A quadcopter's battery is strapped up against the underside of its frame and is changed after every flight. Something between the two must stop the pack from sliding and shield it from the hard frame.

- Datum: centre of the frame's flat underside, y along the craft. The flat reaches 8 mm to each side and is cut off at the corners where |x| + |y| exceeds 20 mm.
- Two 5 mm holes pierce the flat at (0, ±9.5).
- Steel screw heads sit 1.2 mm deep in 4.1 mm openings at (0, ±18). They must stay reachable, and at least 2 mm from the pack.
- The pack is 16 mm wide and 58 mm long, weighs 24 g and has a soft skin.
- A strap runs round pack and frame at the middle, close against the pack's sides.
- It stays on the frame when the pack is taken out.
- 50 a year, with no tooling.

Grip and a soft face both point to rubber. I take self-adhesive sheet, which stays on the frame when the pack comes off, and cut it by laser, so there is no die to pay for.

The sheet is 1.5 mm thick. With the screw heads 1.2 mm deep, the pack lies 2.7 mm from the steel, which leaves 0.7 mm for the rubber to give under the strap.

At 28 mm long, the pad ends 14 mm from the centre, 2 mm short of the screw openings, so the screws can be reached with the pad in place. At 12 mm wide, it stays 2 mm inside the flat on each side, clear of the strap. The corners are rounded to 4 mm, since square ones peel first when packs are slid in and out. The pad bridges the two holes in the frame; the glue holds round them.

The model, in build123d:

```python
"""Battery pad. z = 0 is the face toward the pack; the frame's underside, the brief's datum, lies at z = 1.5."""

from build123d import *

PAD_L, PAD_W, PAD_R, PAD_T = 28, 12, 4, 1.5

with BuildPart() as pad:
    with BuildSketch():
        RectangleRounded(PAD_W, PAD_L, PAD_R)
    extrude(amount=PAD_T)

result = pad.part
```
